- A link that steers a folding camera's lens board as the front is opened and shut. Once the camera is open, other parts hold the board.
- Datum: the camera's middle plane.
- Upper joint: on a flange of the lens board, whose inner face is 28.8 mm from the datum.
- Lower joint: on a bracket, whose inner face is 29.6 mm from the datum. The joints are 40.65 mm apart.
- At both joints a rivet stands inwards from the face: shoulder 2.2 mm across and 1.25 mm long, then a 3.4 mm head.
- The link swings freely at both ends, without rubbing on either face.
- Load: 10 N of push or pull, if the folding binds.
- It is seen when the camera is open, and must not reflect light.
- One per camera, 10,000 a year.

The two faces lie 0.8 mm apart, so a straight strip would lean by 1.1 degrees and sit askew on both rivets. I stamp the stay from 0.8 mm steel DC01 and step it by 0.8 mm with two 25 degree bends, which start 20 mm from the upper hole. Each end then runs 0.2 mm clear of its face, with room left under the rivet's head.

The strip is 4.2 mm wide with round ends. Holes of 2.3 mm give 0.1 mm of play on the shoulders and leave 0.95 mm of metal at each side, more than the sheet's thickness, so they pierce cleanly.

Under 10 N the step bends with 10 x 0.8 / 0.45 = 18 MPa, far below what soft steel bears. Black paint stops reflections.

CAD program (OpenSCAD, mm):

```openscad
// Stay. The origin is the upper hole's centre on the inner face, 27.8 mm from the camera's middle plane.
// x runs to the lower hole, and z points outwards, to the faces that carry the rivets.

$fn = 96;

STAY_TOP = [86.5, -8.5];
STAY_FOOT = [90, -49];
JOGGLE = 0.8;
JOGGLE_ANGLE = 25;

STAY_LENGTH = norm(STAY_TOP - STAY_FOOT);

// Points on an arc about c, from angle a1 to a2.
function arc(c, r, a1, a2, n = 12) =
    [for (i = [0:n]) let (a = a1 + (a2 - a1) * i / n) c + r * [cos(a), sin(a)]];

// A strip from x = 0 to end, with room past both ends, that two bends from start on step aside.
module joggle(start, end, width, t, step = JOGGLE) {
    a = JOGGLE_ANGLE;
    ramp = (step - 3 * t * (1 - cos(a))) / sin(a);
    run = 3 * t * sin(a) + ramp * cos(a);
    first = [start, 2 * t]; // centres of the bends
    second = [start + run, step - t];

    rotate([90, 0, 0])
        linear_extrude(width, center = true)
            polygon(concat(
                [[-width, 0]],
                arc(first, 2 * t, -90, a - 90),
                arc(second, t, 90 + a, 90),
                [[end + width, step], [end + width, step + t]],
                arc(second, 2 * t, 90, 90 + a),
                arc(first, t, a - 90, -90),
                [[-width, t]]
            ));
}

module stay() { // steers the lens board while it folds; once open, other parts hold it
    t = 0.8;
    intersection() {
        joggle(20, STAY_LENGTH, 6, t);
        linear_extrude(10, center = true)
            difference() {
                hull()
                    for (x = [0, STAY_LENGTH])
                        translate([x, 0]) circle(d = 4.2);
                for (x = [0, STAY_LENGTH])
                    translate([x, 0]) circle(1.15);
            }
    }
}

stay();
```
